- Collects the earth connections of six cable feeders inside a sealed, dry SF6 tank, and leads them to one riser.
- Positions in mm: x from the cabinet's left end, heights from the line of the comb bolts.
- Each feeder has an earthing comb, whose leg is 30 wide and 8 thick. Its M10 bolt comes through a steel cheek in front, passes the bus and draws the leg onto it from behind. Bolts stand at x 388 to 2,013, every 325.
- The riser, 30 wide, laps the bus from behind at x 63.
- Insulating housings leave 16 behind the cheeks and 19 above the bolt line.
- Worst case: 25 kA for 1 s from the farthest feeder, so along the whole bus. Otherwise it carries no current.
- The tank is never opened again.
- Needed: 120 a year.

A fault at the last feeder sends 25 kA along the whole bus for 1 s, so heat sets the section.

- **Section, 30 x 5 mm.** That is 150 mm², or 25,000 / 150 = 167 A/mm², and heats the copper by about 190 K in 1 s. The bar reaches 15 mm above the bolt line, within the 19 mm that the housings leave.
- **Bolt holes, 11 mm.** They narrow the bar to 19 x 5 = 95 mm². The comb's 8 mm leg is clamped over each hole and shares the current there. This spot still has to be proved by test.
- **Left end.** There is no hole at x 63. The riser is brazed flat over the full 30 mm, so the joint where all the current leaves keeps its whole section.
- **One length, 1,980 mm.** It has no joints of its own to loosen in a tank that can't be opened.

Flat copper bar comes in this section, so it is only sawn to length and drilled six times.

CAD program (FreeCAD, mm):

```python
"""Earth bus."""

import FreeCAD as App
import Part
from FreeCAD import Vector

BAY = 325
BAYS = 7
BAY_X = [k * BAY for k in range(BAYS)]
CLEARANCE = {10: 11}  # through holes for screws
EARTH_W = 30
EARTH_T = 5
ROTOR_U = 116
COMB_AT = (-53, 130)


def make_earth_bus():
    """Joins the earthing combs inside the tank."""
    combs = [x + ROTOR_U + COMB_AT[0] for x in BAY_X]
    length = combs[-1] - combs[0] + EARTH_W
    bus = Part.makeBox(length, EARTH_T, EARTH_W, Vector(combs[0] - EARTH_W / 2, 0, -EARTH_W / 2))
    holes = [
        Part.makeCylinder(CLEARANCE[10] / 2, EARTH_T + 2, Vector(x, -1, 0), Vector(0, 1, 0))
        for x in combs[1:]
    ]
    return bus.cut(holes)


result = make_earth_bus()
Part.show(result)
```
